The hollow mast of a desktop device has a see-through slot from front to rear. This part lines the slot and hides the wiring inside the mast.

Datum: the mast's mid-plane x = 0; window centre z = 0; front skin at that height y = 0, mm.

- Windows in both skins: 21 wide, 34.2 high on the mid-plane, both ends sloping 3 degrees so that the height shrinks to each side, corners R6.7.
- Front skin: y = -4.1 at z = -17, 0 at the centre, 0.2 at z = 17. Rear skin: y = 12.3, 16.0 and 18.3 at the same heights. Both skins are 2 thick. These are places on the mid-plane; from there both skins lean inward by 0.6 degrees to each side, which makes 0.11 at the windows' sides.
- The mast is two shells, split on the mid-plane, which close from the sides. The right one (+x) is on before this part comes in, and the left one follows it.
- Inside the mast, a bracket's two uprights are already in place and leave x = -13 to 13 free. A lead along the right one takes the room beyond x = 11.7.
- The liner must not slide out to the front or rear, nor stand above either skin.
- It carries no load. Colour matches the white mast. Indoors, 1,200 a year.

Because the shells close from the sides, they can trap the liner, and it needs no screws or glue. Short ribs on its flanks stand between the front and rear skins, so it cannot slide out. They are cut 0.2 mm short at each end, but the skins' lean takes 0.12 mm of that at their tips and leaves 0.08 mm of play. That is tight for mouldings: before the mould is cut, the ribs should end 0.12 mm shorter at each end, which gives the full 0.2 mm. They reach x = ±11.65, just short of the lead.

The liner comes in from the rear, 1.25 mm to the left of its place. There the right ribs pass the window's side and the left ones the upright, each by 0.1 mm. Then it slides to the right, behind the right shell's skins, and the left shell shuts it in.

The rim follows the windows with 0.1 to 0.2 mm all round. The ends are cut to the mast's own curve, 0.4 mm below the skin at the mid-plane and 0.3 mm at the sides, so a small mismatch shows as an even step instead of a proud edge.

The opening is 14.5 x 27.5 mm with R3.5 corners, which leaves a wall of about 3.2 mm, and its mouths have a 0.6 mm chamfer. Moulded in PC-ABS like the mast, it parts across its middle and drafts both ways, so the parting line is deep in the slot. The gate sits on the hidden top, left of the mid-plane, where its stub clears the right shell as the liner comes in.

The part in build123d (millimetres):

```python
"""Slot liner, drawn in the whole device's frame: the brief's datum lies at y = 35.6, z = 100.8. The arm is the mast."""

from functools import cache
from math import acos, atan2, cos, degrees, hypot, radians, sin, tan
from build123d import *

TILT_Y, TILT_Z = 18, 196  # centre of the mast's round head
DRAFT = 0.6
SHUT_OFF = 3  # the lean of a window's edge, where cavity and core meet
WALL = 2
PLAY = 0.1
ARM_W = 40
HEEL_Y, HEEL_Z, HEEL_R = 37.2, 75.5, 8
BACK_R, BACK_LEAN = 220, 17.5
ARM_FRONT, ROOT_R, ROOT_Z = 35.8, 50, 105
THROAT_R, THROAT_Z, NAPE_R, HEAD_R = 55, 124, 80, 18.5
SLOT_W, SLOT_H, SLOT_R, SLOT_Z, LINER_T = 14.5, 27.5, 3.5, 100.8, 3.2
LINER_MID, LINER_SUNK = 42.5, 0.4
REAR = (0, 1, 0)
FRONT = (0, -1, 0)
SIDES = (1, -1)


def flank(x):
    """Sketch plane for (y, z), extruding to the right."""
    return Plane.YZ.offset(x)


def facing(y):
    """Sketch plane for (x, z), extruding to the front."""
    return Plane.XZ.offset(-y)


def rounded(plane, spots, width, height, radius=0):
    with BuildSketch(plane) as sketch:
        with Locations(*spots):
            RectangleRounded(width, height, radius) if radius else Rectangle(width, height)
    return sketch.sketch


def drafted(sketch, way, length, mode=Mode.ADD, angle=DRAFT):
    """Extrudes a sketch so that it narrows by the draft."""
    for face in sketch.faces():
        with BuildPart(mode=Mode.PRIVATE) as prism:
            extrude(face, length, dir=way)
            sides = [f for f in prism.faces() if abs(f.normal_at().dot(Vector(way))) < 0.5]
            draft(sides, Plane(face.center(), z_dir=way), angle)
        add(prism.part, mode=mode)


def polar(radius, angle):
    return radius * cos(radians(angle)), radius * sin(radians(angle))


@cache
def arm_outline(inset=0):
    """Tangent arcs round heel, back, nape, head, throat and root; hollow ones have a negative radius."""
    back_y = HEEL_Y - (BACK_R - HEEL_R) * cos(radians(BACK_LEAN))
    back_z = HEEL_Z + (BACK_R - HEEL_R) * sin(radians(BACK_LEAN))
    arcs = [(HEEL_Y, HEEL_Z, HEEL_R), (back_y, back_z, BACK_R), (back_y + BACK_R - NAPE_R, back_z, NAPE_R), (TILT_Y, TILT_Z, HEAD_R),
            (ARM_FRONT - THROAT_R, THROAT_Z, -THROAT_R), (ARM_FRONT - ROOT_R, ROOT_Z, -ROOT_R)]
    normals = []
    for (y0, z0, r0), (y1, z1, r1) in zip(arcs, arcs[1:] + arcs[:1]):
        ratio = round((r0 - r1) / hypot(y1 - y0, z1 - z0), 9)
        normals.append(degrees(atan2(z1 - z0, y1 - y0) - acos(ratio)))

    def on(k, angle):
        y, z, r = arcs[k % len(arcs)]
        return Vector(y, z) + Vector(*polar(r - inset, angle))

    with BuildSketch(flank(0)) as sketch:
        with BuildLine():
            for k, (_, _, r) in enumerate(arcs):
                start, end = normals[k - 1], normals[k]
                turn = (end - start) % 360 if r > 0 else -((start - end) % 360)
                ThreePointArc(on(k, start), on(k, start + turn / 2), on(k, end))
                if (on(k + 1, end) - on(k, end)).length > 0.01:
                    Line(on(k, end), on(k + 1, end))
        make_face()
    return sketch.sketch


def liner_outline(plane, grow=0):
    """The liner's rim, or its window in the arm. Both ends rise by 0.2 toward the seam, where the shells' moulds shut off"""
    half, peak = SLOT_W / 2 + LINER_T + grow, SLOT_H / 2 + LINER_T + PLAY + grow
    eave = peak - half * tan(radians(SHUT_OFF))
    with BuildSketch(plane) as sketch:
        with Locations((0, SLOT_Z)):
            Polygon((half, eave), (0, peak), (-half, eave), (-half, -eave), (0, -peak), (half, -eave), align=None)
        fillet([v for v in sketch.vertices() if abs(v.X) > half / 2], SLOT_R + LINER_T)
    return sketch.sketch


middle, reach = facing(LINER_MID), 14
with BuildPart() as liner:
    for way in (FRONT, REAR):
        drafted(liner_outline(middle), way, reach)
    extrude(arm_outline(LINER_SUNK), ARM_W, both=True, mode=Mode.INTERSECT)
    for way in (FRONT, REAR):
        drafted(rounded(middle, [(0, SLOT_Z)], SLOT_W, SLOT_H, SLOT_R), way, reach, Mode.SUBTRACT, -DRAFT)
    mouths = [e for e in liner.edges() if abs((e @ 0.5).X) < SLOT_W / 2 + 1 and abs((e @ 0.5).Z - SLOT_Z) < SLOT_H / 2 + 1 and min(abs((e @ t).Y - LINER_MID) for t in (0, 0.5, 1)) > 3]
    chamfer(mouths, 0.6)
    # ribs that stand between the shells' front and rear walls
    with BuildPart():
        for way in (FRONT, REAR):
            drafted(rounded(middle, [(side * (SLOT_W / 2 + LINER_T), SLOT_Z + up * 8) for side in SIDES for up in SIDES], 2.4, 1.5), way, reach)
        extrude(arm_outline(WALL + 0.2), ARM_W, both=True, mode=Mode.INTERSECT)

result = liner.part
```
